A radar module inside a drone's sensor pod gives off 6 W and must lose it to the outside air, even when the aircraft stands still at 35 °C. Its flat back, 34 x 56 mm with the long side upright, shows through a window of 34.4 x 56.4 mm in the pod's wall. It has two M3 threads on its upright centre line, 44 mm apart. Round the window is a flat seat of 42 x 62 mm, which has to be sealed against rain. The part may stand 20 mm proud of the seat. The pod's wider base begins 4 mm below the seat and stands out 6.5 mm past it. Forty a year.

Still air is the hard case, so the fins have to run upright and stand well apart. A sawn length of extruded 6063 gives that with no machining but two holes, and the alloy conducts heat well.

The base is 42 x 62 mm and covers the seat, so at least 2.8 mm of overlap is left for sealant all round. It is 1.2 mm thick. Six fins, 1 mm thick and 13 mm high, leave gaps of 7.2 mm, and the M3 heads fit in the middle one. The whole stands 14.2 mm proud.

Fins and base offer about 0.012 m². At 10 W/m²K, with black anodising to help radiation, 6 W warms them about 50 K. That is an estimate, to be tested on a hot day. The pod's base hinders the air from below, so it may be somewhat more.

At 35 °C the fins thus reach about 85 °C, and burn a hand that takes hold of the pod. Nothing on the part prevents that, so the designer of the pod's wall is asked for a hot-surface sign, 15 mm high, on the wall beside the fins, and the fins must cool before the pod is handled. Whether the module bears 85 °C at its back is not known, and has to be asked of its maker before the part is made.

The part in CadQuery (millimetres):

```python
"""Heat sink, laid on its back: z = 0 on the pod's seat and points outward, and y is upright on the pod."""

import cadquery as cq

RADAR_HOLES = 44
SINK, SINK_FINS, SINK_FIN = (42, 62, 1.2), 6, (1, 13)  # the radar's heat sink stands in the open air, on the pod's wall
ON = (True, True, False)
M3_CLEAR = 3.4
RADAR_SCREWS = [(0, side * RADAR_HOLES / 2) for side in (1, -1)]
FIN_PITCH = (SINK[0] - SINK_FIN[0]) / (SINK_FINS - 1)


def make_heat_sink():
    return (
        cq.Workplane("XY")
        .box(*SINK, centered=ON)
        .faces(">Z")
        .workplane()
        .rarray(FIN_PITCH, 1, SINK_FINS, 1)
        .rect(SINK_FIN[0], SINK[1])
        .extrude(SINK_FIN[1])
        .pushPoints(RADAR_SCREWS)
        .hole(M3_CLEAR)
    )


result = make_heat_sink()
```
